Please design the closure between a ceramic insulator and a terminal stud on a vacuum feedthrough. All heights are from the insulator's outer shoulder, positive towards the air.

The insulator is alumina, 12.7 mm across, with a land 11.3 mm across that stands up 2 mm. The stud has a 4.46 mm tail that passes through on the axis and a 9.3 mm shoulder that rests on the outside. A 6 mm rod butts against the inside, around the tail. All these joints are brazed and must hold 1e-9 mbar l/s.

The stud's tip is 14.5 mm beyond this part and may be pulled sideways with 150 N. The part is live; the next one stands 19 mm away, centre to centre. It sees 1 bar and 350 °C bakes. Make 900 a year.

Brazed to alumina and baked often, the closure has to grow like the ceramic and give a little. That calls for Kovar with a thin wall. It is turned from bar as a small cup.

The skirt is 12.46 mm outside and 11.4 mm inside: 0.05 mm all round the land for filler and a 0.53 mm wall that yields. The cavity is 3.2 mm deep, so the land's end stays 1.2 mm clear of the floor and the shoulder alone sets the height.

The closed end is 0.8 mm thick because it carries the cable's moment, 150 × 14.5 = 2,175 Nmm, from stud to skirt. A 1 mm round outside and 0.5 mm inside keep the corner about as thick as the crown. The centre hole is 4.5 mm. A pull test must confirm the crown.

The model, in OpenSCAD:

```openscad
// Cap.

$fn = 96;

JOINT_PLAY = 0.04;
SEAT_D = 12.5;
SLEEVE_D = SEAT_D - JOINT_PLAY;
SLEEVE_BORE = 11.4;  // leaves the cap's skirt thin enough to yield to the ceramic
CAP_L = 4;
CAP_ROUND = 1;
CAP_CROWN = 0.8;  // the crown bears 150 N across the terminal's tip
CAP_CORNER = 0.5;
CAP_DEPTH = CAP_L - CAP_CROWN;
SOCKET_D = 4.5;
eps = 0.01;

// A cylinder on its base, with its top edge rounded.
module round_top(diameter, length, radius) {
    rotate_extrude()
        hull() {
            square([diameter / 2, length - radius]);
            square([diameter / 2 - radius, length]);
            translate([diameter / 2 - radius, length - radius])
                circle(radius);
        }
}

module cap() {
    difference() {
        round_top(SLEEVE_D, CAP_L, CAP_ROUND);
        translate([0, 0, -eps])
            round_top(SLEEVE_BORE, CAP_DEPTH + eps, CAP_CORNER);
        translate([0, 0, -eps])
            cylinder(d = SOCKET_D, h = CAP_L + 2 * eps);
    }
}

cap();
```
